Job: the C, E, G and B keys of an octave in one piece, glossy, 400,000 a year, for a million strokes. Measure x from the case front back, y from the octave's low end rightward, z from the panel face.

Naturals are 19.7 mm apart, fronts at x=5.2; these start at y=0/39.4/78.8/118.2, with 1 mm between neighbours. Behind x=36 keep 11 mm clear about y=18.2/40.9/75.9/98.5/121.1 for the sharps. The panel begins at x=86.

It is clamped on two other spines at z=-6.8, x=91.5–98.3; panel props bear on it at z=-5.2. Screws, 2.9 mm: y=5/47.5/88/133. Pins: y=15/99, 2.53 mm at z=-6.8, narrowing 6° a side.

Keys swing 5.5° about x=84.7 and return. Up-stop: ledges above z=-13, ending at x=12.2, in 7 mm windows centred on the key fronts. Down-stop: felt, top z=-21.4, x=13–21. Keep off the sharps' felt, x=44–52, up to z=-13.2. Dome tops: z=-9.5, x=58–70, y=6.6/52.5/87.2/132. Circuit board: z=-16. One key may get 50 N, even at its rear.

With 20.7 mm between neighbouring keys there is room for solid steel, so the four come from one polished injection tool, in ABS. Walls are 1.3 mm and the tops 1.7 mm.

A forked web, 16.5 mm long and 1.6 tapering to 1 mm thick, is hinge and return spring. At 5.5° its mean strain is 0.096 x 0.65 / 16.5 = 0.4%, and the tip drops 7.6 mm. The life is to be tested.

Fronts are 18.7 mm wide. Tails narrow to between 10.8 and 12.2 mm beside the sharps, which still leaves room for the 9.4 mm web.

A leg behind the front lip carries the toe that meets the ledge, and lands on the felt. An arch 1.5 mm high carries the key over the sharps' felt. Three ribs press the dome.

If the rear is leant on, a fin through the fork reaches the board after 0.3 mm; its foot takes 50 N / 1.7 mm² = 29 MPa. One round pin hole and one slot set the aim without binding.

CAD program (FreeCAD, mm):

```python
"""Keys CEGB. Here y runs leftward from the octave's low end, so each y of the brief is negative."""

from math import radians, tan
import FreeCAD as App
import Part
from FreeCAD import Vector

HALF = 159
DRAFT = 0.6
FIT = 0.3
WELL_X = 86
RAIL_Z = -11.5
CLEAR_D = 3.2
PITCH, KEY_GAP, KEY_WALL, KEY_TOP = 19.7, 1, 1.3, 1.7
OCTAVE = 7 * PITCH
SHARPS = (18.2, 40.9, 75.9, 98.5, 121.1)
NOTCH_W = 11
NOTCH_X = 36
TIP_X, TIP_Z, HEEL_X, HEEL_Z, LIP, TIP_R = 5.2, 1, 85, -1, 2.5, 1
CREST_Z = 6
FACE_X, KEY_Z, STROKE = 13, -10, 5.5  # a natural's tip goes down 7.6 mm
WEB_X, WEB_T, WEB_W, FORK_W, ROOT_R = 75, 1, 9.4, 3.4, 1
SPINE_X, SPINE_W, SPINE_T = 91.5, 6.8, 1.6
HINGE_X, SPINE_MID, BACK_X = 84.7, SPINE_X + SPINE_W / 2, WEB_X - 1.7
SPINE_Z = [KEY_Z + i * SPINE_T for i in range(3)]
SPINE_HOLES = (5, 47.5, 88, 133)
SPINE_PINS = (15, 99)
PIN_D = 3.2
PIN_TAPER = 6
PIN_PLAY = 0.06
FIN_T, FIN_FOOT, FIN_GAP, KEY_RIB = 1.5, 1.6, 0.3, 1
TOE_L = 2.8
TOE_W = 6
TOE_T = 1.5
LEG_T = 2
NATURAL_TOE_Z = RAIL_Z - TOE_T
CUSHIONS = [(FACE_X, NATURAL_TOE_Z - TOE_T, 0), (44, KEY_Z, STROKE)]
CUSHION_W = 8
ARCH = [(CUSHIONS[1][0] + x, KEY_Z + z) for x, z in ((-3, 0), (-2, 1.5), (CUSHION_W + 1, 1.5), (CUSHION_W + 2, 0))]
KEY_BOARD_Z = -16
DOME_X = 64
UP = Vector(0, 0, 1)


def slope(angle):
    return tan(radians(angle))


def frustum(x0, x1, y0, y1, root, tip, dx, dy):
    """A block with these sizes at the tip, and dx and dy more on each side at the root."""
    (z0, ax, ay), (z1, bx, by) = sorted([(root, dx, dy), (tip, 0, 0)])
    # The wedge narrows along its own y, which is then turned up
    wedge = Part.makeWedge(x0 - ax, z0, -y1 - ay, -y1 - by, x0 - bx,
                           x1 + ax, z1, -y0 + ay, -y0 + by, x1 + bx)
    return wedge.rotated(Vector(0, 0, 0), Vector(1, 0, 0), 90)


def block(x0, x1, y0, y1, root, tip, r=None, draft=DRAFT):
    """A drafted block that grows from the level root, and has these sizes at the level tip."""
    more = abs(tip - root) * slope(draft)
    if r is None:
        return frustum(x0, x1, y0, y1, root, tip, more, more)
    low_r, high_r = (r + more, r) if root < tip else (r, r + more)
    corners = []
    for i, (x, y) in enumerate([(x1 - r, y1 - r), (x0 + r, y1 - r), (x0 + r, y0 + r), (x1 - r, y0 + r)]):
        centre = Vector(x, y, min(root, tip))
        corner = Part.makeCone(low_r, high_r, abs(tip - root), centre, UP, 90)
        corners.append(corner.rotated(centre, UP, 90 * i))
    return (
        frustum(x0 + r, x1 - r, y0, y1, root, tip, 0, more)
        .multiFuse([frustum(x0, x1, y0 + r, y1 - r, root, tip, more, 0)] + corners)
        .removeSplitter()
    )


def across(points, half=HALF + 1):
    """An outline in x and z, run along the keyboard."""
    outline = [Vector(x, half, z) for x, z in points]
    return Part.Face(Part.makePolygon(outline + outline[:1])).extrude(Vector(0, -2 * half, 0))


def pin_d(z):
    return PIN_D - 2 * (z - KEY_Z) * slope(PIN_TAPER)


def tail(note):
    """Low and high edge of a natural key between its sharps, from the octave's low end."""
    low, high = note * PITCH + KEY_GAP / 2, (note + 1) * PITCH - KEY_GAP / 2
    return (max([low] + [s + NOTCH_W / 2 for s in SHARPS if abs(s - low) < NOTCH_W]),
            min([high] + [s - NOTCH_W / 2 for s in SHARPS if abs(s - high) < NOTCH_W]))


def web(level):
    top, wall_x = level + SPINE_T, WEB_X - 0.1
    part = across([(WEB_X - 0.8, level - 1.2), (wall_x, level - 1.2), (wall_x, level),
                   (SPINE_X - 1, top - WEB_T), (SPINE_X, level), (SPINE_X + 1, level), (SPINE_X + 1, top),
                   (WEB_X, top), (WEB_X, top + 1.2), (WEB_X - 0.8, top + 1.2)], WEB_W)
    for (x, z), r in [((SPINE_X - 1, top - WEB_T), 3), ((WEB_X, top), ROOT_R), ((wall_x, level), ROOT_R)]:
        corner = Vector(x, 0, z)
        edge = min(part.Edges, key=lambda e: e.CenterOfMass.distanceToPoint(corner))
        part = part.makeFillet(r, [edge])
    return (
        part
        .common(block(BACK_X, SPINE_MID, -WEB_W / 2, WEB_W / 2, top + 2, level - 2))
        .cut(block(BACK_X, SPINE_X, -FORK_W / 2, FORK_W / 2, level - 2, top + 2, r=FORK_W / 2 - 0.1))
    )


def fin(level, roof):
    top, foot, back = level + SPINE_T, KEY_BOARD_Z + FIN_GAP, HINGE_X + FIN_FOOT / 2
    plan = [(BACK_X, -FIN_T / 2), (WELL_X, 0.12 - FIN_T / 2), (WELL_X, FIN_T / 2 - 0.12), (BACK_X, FIN_T / 2)]
    outline = [Vector(x, y, top) for x, y in plan]
    upper = Part.Face(Part.makePolygon(outline + outline[:1])).extrude(Vector(0, 0, roof - top))

    # Below the web, both sides lean inward
    less = (top - foot) * slope(DRAFT)
    halves = []
    for way in (1, -1):
        side = [Vector(BACK_X, way * FIN_T / 2, top), Vector(WELL_X, way * (FIN_T / 2 - 0.12), top),
                Vector(WELL_X, way * (FIN_T / 2 - 0.12 - less), foot), Vector(BACK_X, way * (FIN_T / 2 - less), foot)]
        halves.append(Part.Face(Part.makePolygon(side + side[:1])).extrude(Vector(0, -2 * way * FIN_T, 0)))
    lower = halves[0].common(halves[1])

    return (
        upper.fuse(lower)
        .common(across([(WEB_X - 0.8, KEY_Z), (WEB_X, KEY_Z), (back - FIN_FOOT, foot), (back, foot),
                        (back + 0.2, top), (HEEL_X - 0.6, roof), (WEB_X - 0.8, roof)]))
    )


def drafted(plan, wall, height):
    """A key's plan, moved inward by wall and drafted upward. The inner corners of its notches become cones."""
    low, high, a, b = plan
    top = KEY_Z + height
    part = block(wall, SPINE_X - wall, high + wall, low - wall, top, KEY_Z, draft=-DRAFT)
    if a < low:
        part = part.cut(block(NOTCH_X - wall, SPINE_X + PITCH, a - wall, low + PITCH, top, KEY_Z, r=0))
    if b > high:
        part = part.cut(block(NOTCH_X - wall, SPINE_X + PITCH, high - PITCH, b + wall, top, KEY_Z, r=0))
    return part


def key(plan, side, inside, middle, toe, level):
    """A hollow key from its plan and side outlines, with ribs over its dome, a toe (x, y, top), its web and its fin."""
    edge_r, roof = 0.5, HEEL_Z - 1

    hollow = drafted(plan, KEY_WALL, 15).common(across(inside))
    for x in (DOME_X - 5, DOME_X, DOME_X + 5):
        hollow = hollow.cut(block(x - KEY_RIB / 2, x + KEY_RIB / 2, middle - PITCH, middle + PITCH, CREST_Z, KEY_Z))

    x, y, z = toe
    leg = across([(x, KEY_Z), (x - 0.1, z), (x - TOE_L, z), (x - TOE_L, z - TOE_T),
                  (x + LEG_T - 0.1, z - TOE_T), (x + LEG_T, KEY_Z)])
    leg = leg.common(block(0, DOME_X, y - TOE_W / 2, y + TOE_W / 2, KEY_Z, z - TOE_T))

    body = drafted(plan, 0, 17).common(across(side)).Solids[0]
    tip = min(body.Faces, key=lambda f: f.CenterOfMass.x)
    body = body.makeFillet(TIP_R, [e for e in tip.Edges if abs(e.tangentAt(e.FirstParameter).y) < 0.9])
    # All edges of the top but the rear one
    top = max(body.Faces, key=lambda f: f.CenterOfMass.z)
    body = body.makeFillet(edge_r, sorted(top.Edges, key=lambda e: e.CenterOfMass.x)[:-1])

    return (
        body
        .cut(hollow)
        .fuse(leg)
        .fuse(web(level).translated(Vector(0, middle, 0)))
        .fuse(fin(level, roof).translated(Vector(0, middle, 0)))
        .removeSplitter()
    )


def heel(level):
    """The rear of a key: up its rear wall, then out over the web. A natural's step narrows the gap at the panel's edge."""
    return [(WEB_X - 0.1, KEY_Z), (WEB_X, level + SPINE_T), (WEB_X, -2.9), (WELL_X - 0.3, -2.8),
            (WELL_X - 0.4, -1.9), (HEEL_X, -1.9), (HEEL_X - 0.2, HEEL_Z)]


def natural(note, level):
    low, high = -note * PITCH - KEY_GAP / 2, -(note + 1) * PITCH + KEY_GAP / 2
    a, b = [-y for y in tail(note)]
    plan = (low, high, a, b)
    side = [(TIP_X, TIP_Z), (TIP_X - 0.1, TIP_Z - LIP), (FACE_X, TIP_Z - LIP - 0.3), (FACE_X, KEY_Z), *ARCH, *heel(level)]
    inside = [(FACE_X + LEG_T + 0.2, TIP_Z - KEY_TOP - 0.2), (FACE_X + LEG_T, KEY_Z), (BACK_X, KEY_Z), (BACK_X - 0.2, HEEL_Z - KEY_TOP + 0.3)]
    return key(plan, side, inside, (a + b) / 2, (FACE_X, (low + high) / 2, NATURAL_TOE_Z), level)


level = SPINE_Z[2]
keys = [natural(n, level) for n in (0, 2, 4, 6)]
length = OCTAVE
holes = SPINE_HOLES
pins = SPINE_PINS

# Keys on a spine. An octave is two interleaved combs of naturals and one of sharps, stacked on shared screws and pins
d = pin_d(level) + PIN_PLAY
part = block(SPINE_X, SPINE_X + SPINE_W, FIT - length, -FIT, level + SPINE_T, level, r=1)
for h in holes:
    part = part.cut(Part.makeCylinder(CLEAR_D / 2, SPINE_T, Vector(SPINE_MID, -h, level)))

# A round hole for one pin and a slot for the other
less = SPINE_T * slope(PIN_TAPER)
top_r = d / 2 - less
part = part.cut(Part.makeCone(d / 2, top_r, SPINE_T, Vector(SPINE_MID, -pins[0], level)))
left = Vector(SPINE_MID, -pins[1] + FIT, level)
right = Vector(SPINE_MID, -pins[1] - FIT, level)
slot = frustum(SPINE_MID - top_r, SPINE_MID + top_r, right.y, left.y, level, level + SPINE_T, less, 0).multiFuse([
    Part.makeCone(d / 2, top_r, SPINE_T, left, UP, 180),
    Part.makeCone(d / 2, top_r, SPINE_T, right, UP, 180).rotated(right, UP, 180),
]).removeSplitter()
part = part.cut(slot)

for k in keys:
    part = part.fuse(k)

result = part.removeSplitter()
Part.show(result)
```
